This closes the underside of a micro servo, over its circuit board and the end of its motor. x is from the case's centre, z from the underside.

- Outline flush with the section above at z 8: 23 × 12 mm, corners R1, swelling on R6.3 about x 5.5.
- That section's lip reaches down to z 5.8. It is 10.56 mm wide and starts at x −10.78, with its two end corners cut off.
- The board, bonded under the lip, fills z 5.0 to 5.8. Its parts and wires need all the room below.
- Motor: Ø10 at x 5.75, down to z 1.4, with live tags to z 0.9. A 0.1 mm insulating sheet goes beneath.
- Four M1.2 screws from below at (±10.4, ±4.9), heads Ø2 × 0.8, at most 0.3 mm proud.
- Rubber grommet at the spline end: waist 5 × 2.7 mm, which the two sections squeeze to 2.4 mm high, centred on z 8, for a 0.7 mm wall.
- Mud and splashes; 3,000 pieces yearly.

At 3,000 a year a die is hard to pay back, so I mill this tray from 6061-T6 bar and anodise it. All the rooms open upward and come out in one holding; only the underside and its screw-head reliefs need a second.

The floor is 0.6 mm, which leaves 0.2 mm between the sheet and the motor's tags. A rebate from z 4.9 takes the lip and the board, with 0.1 mm under the board so that it never props the case open. Below it the room steps in by 0.5 mm. The motor's end gets a 10.3 mm bore, with 0.6 mm of wall at the case's end.

The corner reliefs are 0.6 mm deep, so the heads stand 0.2 mm proud. Their inner corners are rounded to R1.3, which keeps about 0.45 mm of metal beside the motor's room. A 0.3 mm chamfer round the mouth guides the lip in. Half of the grommet's notch, 1.2 mm deep, is cut into the end wall.

CAD program (CadQuery, mm):

```python
"""Bottom case."""

import math
import cadquery as cq

LENGTH = 23
WIDTH = 12
CORNER_R = 1
LOW_SEAM = 8
BOTTOM_H = LOW_SEAM
MOTOR_X = 5.75
SWELL_X, SWELL_R, SWELL_BLEND = 5.5, 6.3, 4
RELIEF, RELIEF_DEPTH, RELIEF_R = 2.3, 0.6, 1.3
SCREW_X = 10.4
SCREW_Y = 4.9
SCREW_HOLE = 1.3
SCREWS = [(i * SCREW_X, j * SCREW_Y) for i, j in ((1, 1), (-1, 1), (-1, -1), (1, -1))]
LEAD_IN = 0.3
BOARD_ROOM_X, BOARD_ROOM_Y, BOARD_ROOM_CUT, BOARD_ROOM_R = (-10.8, 1.6), 5.3, 2.5, 1.6
FLOOR = 0.6
LEDGE = 0.5
MOTOR_ROOM_R = 5.15
LIP_H = 2.2
NOTCH_W = 5
NOTCH_H = 2.4
BOARD_T = 0.8
BOARD_PLAY = 0.1
BOARD_Z = LOW_SEAM - LIP_H - BOARD_T
LEDGE_Z = BOARD_Z - BOARD_PLAY


def level(z):
    return cq.Workplane("XY", origin=(0, 0, z))


def case_block():
    return level(0).rect(LENGTH, WIDTH).extrude(BOTTOM_H).edges("|Z").fillet(CORNER_R)


def swollen_block():
    """The lower two sections swell round the motor."""
    swell = (
        level(0)
        .center(SWELL_X, 0)
        .circle(SWELL_R)
        .extrude(BOTTOM_H)
        .intersect(level(0).rect(LENGTH, 2 * WIDTH).extrude(BOTTOM_H))
    )
    return (
        case_block()
        .union(swell)
        .edges("|Z")
        .filter(
            lambda e: abs(abs(e.Center().y) - WIDTH / 2) < 1e-4
            and abs(math.hypot(e.Center().x - SWELL_X, e.Center().y) - SWELL_R) < 1e-4
        )
        .fillet(SWELL_BLEND)
    )


def board_room(z, inset=0, end=BOARD_ROOM_X[1]):
    """The board's room, with two corners cut back for the case screws."""
    x0, x1, y = BOARD_ROOM_X[0] + inset, end - inset, BOARD_ROOM_Y - inset
    cut = BOARD_ROOM_CUT - inset * (2 - math.sqrt(2))
    return (
        level(z)
        .polyline([(x1, -y), (x1, y), (x0 + cut, y), (x0, y - cut), (x0, cut - y), (x0 + cut, -y)])
        .close()
        .extrude(BOTTOM_H)
        .edges("|Z")
        .fillet(BOARD_ROOM_R)
    )


def bottom_room():
    motor_room = level(FLOOR).center(MOTOR_X, 0).circle(MOTOR_ROOM_R).extrude(BOTTOM_H)
    return board_room(FLOOR, LEDGE, MOTOR_X + LEDGE).union(motor_room)


reliefs = (
    level(0)
    .rarray(LENGTH, WIDTH, 2, 2)
    .rect(2 * RELIEF, 2 * RELIEF)
    .extrude(RELIEF_DEPTH)
    .edges("|Z")
    .fillet(RELIEF_R)
)

# The board's rebate, room for motor and parts, lead notch
part = swollen_block().cut(reliefs).cut(board_room(LEDGE_Z))
rim = part.faces(">Z").val().innerWires()[0]
part = (
    part.newObject(rim.Edges())
    .chamfer(LEAD_IN)
    .cut(bottom_room())
    .cut(level(BOTTOM_H).center(-LENGTH / 2, 0).box(NOTCH_W, NOTCH_W, NOTCH_H))
    .cut(level(0).pushPoints(SCREWS).circle(SCREW_HOLE / 2).extrude(BOTTOM_H))
)

result = part
```
